This plate closes the front of a pressure gauge's gear movement. Datum is the pinion's axis, with x towards the sector's arbor, seen from the front, in mm.

- (0, 0): the pinion's bearing bush, with a 5.03 mm press seat
- (23.1, 0): the arbor's 1.96 mm pivot, which must turn freely
- (-11, 0) and (18, -9): two 4 mm pillars with 2.5 mm tenons, whose riveted heads stand 0.6 mm high
- (-16.4, -28.1): a 1.5 mm pin on the dial, which reaches 2.8 mm behind the dial's back. The plate must stop the dial turning by this pin, but the bush alone centres the dial.

Two screws with 7 mm washers are driven from the front at (3.4, -12.6) and (7.0, -26.1), past the plate. The dial's back lies 2.5 mm in front of the pillars' shoulders. Tooth forces are below 0.1 N. Dry air, 5 to 60 °C; 200,000 a year.

Everything the plate holds lies in one plane, so it is blanked from 1 mm brass strip. With the 0.6 mm rivet heads on top, 0.9 mm stays free behind the dial.

The outline is a triangle round the pillars and the arbor, with a 4 mm margin. Beside the 5 mm bush hole that leaves 1.5 mm of metal, one and a half thicknesses, which pierces cleanly. The triangle also passes the nearer screw's washer by 0.2 mm.

A finger 5 mm wide reaches out to the dial's pin. Its slot is 1.6 mm wide, so the dial can turn by only 0.09 degrees either way. It is 2.6 mm long radially, so the bush alone centres the dial.

The bush's seat and the arbor's 2 mm bearing are reamed in one jig, because their 23.1 mm spacing sets the tooth mesh. The 2.6 mm pillar holes drop over the tenons.

The model, in build123d:

```python
"""Front plate. Its slotted finger takes the stop pin's tail, and so keys the dial."""

from math import atan2, degrees
from build123d import *

RIVET_GAP = 0.1
REST_ANGLE = 222.5
REACH = 39.5
BLADE_ROOT = 3.2
BLADE_TIP = 0.6
PIN_R = 32.5
PIN_D = 1.5
MODULE = 0.3
PINION_TEETH = 14
SECTOR_TEETH = 140
MOVEMENT_ANGLE = -15
PLATE_T = 1
PLATE_EDGE = 4
PILLARS = [(-11, 0), (18, -9)]
TENON_D = 2.5
PIVOT_D = 2
BUSH_D = 5
FINGER_WIDTH = 5
FINGER_SLOT = 1
CENTRES = MODULE * (PINION_TEETH + SECTOR_TEETH) / 2
BEARINGS = [(0, 0), (CENTRES, 0)]


def bearing(start, end):
    return degrees(atan2(end.Y - start.Y, end.X - start.X))


PIN_SIDE = (BLADE_ROOT + (BLADE_TIP - BLADE_ROOT) * PIN_R / REACH + PIN_D) / 2
STOP = Vector(PIN_R, PIN_SIDE).rotate(Axis.Z, REST_ANGLE)

finger = bearing(Vector(), STOP) - MOVEMENT_ANGLE
with BuildPart() as plate:
    with BuildSketch() as outline:
        Polygon(*PILLARS, BEARINGS[1], align=None)
        offset(amount=PLATE_EDGE)
        with PolarLocations(STOP.length / 2, 1, finger):
            SlotCenterToCenter(STOP.length + FINGER_SLOT, FINGER_WIDTH)
        fillet(outline.vertices().sort_by_distance((0, 0))[:2], PLATE_T)
        with PolarLocations(STOP.length, 1, finger):
            SlotCenterToCenter(FINGER_SLOT, PIN_D + RIVET_GAP, mode=Mode.SUBTRACT)
    extrude(amount=PLATE_T)
    for places, diameter in ((BEARINGS[:1], BUSH_D), (BEARINGS[1:], PIVOT_D), (PILLARS, TENON_D + RIVET_GAP)):
        with Locations(*places):
            Hole(diameter / 2)

result = plate.part
```
